- Protects and shows a lamp at the tip of each arm of a toy quadcopter.
- Distances in mm from the rotor axis, outward along the arm.
- Lamp: 3 mm LED without flange, 5.3 long, base at 4.6, wires leaving inward. It goes in from the inside.
- Housing wall: from 5.2 to about 7.2, split level through the lamp's axis into frame and cover. The hole is 5.3 high and 4.7 wide, with flat sides. Outside, it ends in a round pad 6.8 across.
- The cap is laid into the lower half before the cover closes.
- It must not turn, drop out or go in when the craft hits a wall or falls 1 m.
- Light should be seen from the side as well as from ahead, at dusk.
- 400,000 a year (four per craft).

With the wall split through its axis, the cap can be shaped like a spool and needs no fastener. A 5.2 mm neck lies in the hole, a 5.8 mm flange sits behind the wall, and the 6.8 mm head bears on the pad. Two flats, 4.6 mm apart, keep it from turning.

Clear polycarbonate takes knocks that would crack acrylic. It is moulded along the lamp's axis; the neck is an undercut there, so two slides form it.

The lamp's seat is 3.12 mm, which leaves a thin gap for glue. On the flats, 0.74 mm of wall remains. The head stands out 4.4 mm, so the lamp's tip lies beyond the wall and shines sideways too. In front of it, about 1.5 mm of plastic takes the knocks. Twelve flutes, 0.2 mm deep, run along the outside.

CAD program (FreeCAD, mm):

```python
"""Light cap. Along z, measured from the rotor's axis."""

import FreeCAD as App
import Part
from FreeCAD import Vector

GAP = 0.1  # lengthwise, between flange and wall; under the head, the pad's draft leaves 0.03 to 0.07
GLUE_GAP = 0.12
CAP_D, CAP_FROM, CAP_TO = 6.8, 7.2, 11.7
CAP_FLUTES, CAP_FLUTE_D, CAP_FLUTE = 12, 1.2, 0.2
NECK_D, NECK_FLATS, NECK_FROM, FLANGE_D, FLANGE_T = 5.2, 4.6, 5.2, 5.8, 1
LAMP_D = 3
LAMP_L = 5.3
LAMP_X = 4.6


def block(x, y, z):
    """A box between the given limits."""
    return Part.makeBox(x[1] - x[0], y[1] - y[0], z[1] - z[0], Vector(x[0], y[0], z[0]))


back, neck, seat = NECK_FROM - GAP - FLANGE_T, NECK_D / 2, (LAMP_D + GLUE_GAP) / 2
points = [(seat, back), (FLANGE_D / 2, back), (FLANGE_D / 2, back + FLANGE_T), (neck, back + FLANGE_T), (neck, CAP_FROM + GAP),  # flange and neck
          (CAP_D / 2, CAP_FROM + GAP), (CAP_D / 2 - 0.1, CAP_TO - 0.4), (CAP_D / 2 - 0.5, CAP_TO), (2.3, CAP_TO), (2, CAP_TO - 0.4), (1.4, CAP_TO - 0.4), (0.9, CAP_TO), (0, CAP_TO),
          (0, LAMP_X + LAMP_L + 0.3), (LAMP_D / 2 - 0.5, LAMP_X + LAMP_L + 0.3), (seat, LAMP_X + LAMP_L - 1)]
profile = Part.Face(Part.makePolygon([Vector(x, 0, z) for x, z in points + points[:1]]))
cap = profile.revolve(Vector(0, 0, 0), Vector(0, 0, 1), 360)

flute = Part.makeCone(CAP_FLUTE_D / 2, CAP_FLUTE_D / 2 + 0.1, CAP_TO - CAP_FROM,
                      Vector(CAP_D / 2 + CAP_FLUTE_D / 2 - CAP_FLUTE, 0, CAP_FROM + 1))
flutes = [flute.rotated(Vector(0, 0, 0), Vector(0, 0, 1), (180 + 360 * i) / CAP_FLUTES) for i in range(CAP_FLUTES)]
flats = [block((-neck, neck), sorted((side * NECK_FLATS / 2, side * CAP_D)), (back + FLANGE_T, CAP_FROM + GAP)) for side in (1, -1)]
cap = cap.cut(flutes + flats).removeSplitter()

result = cap
Part.show(result)
```
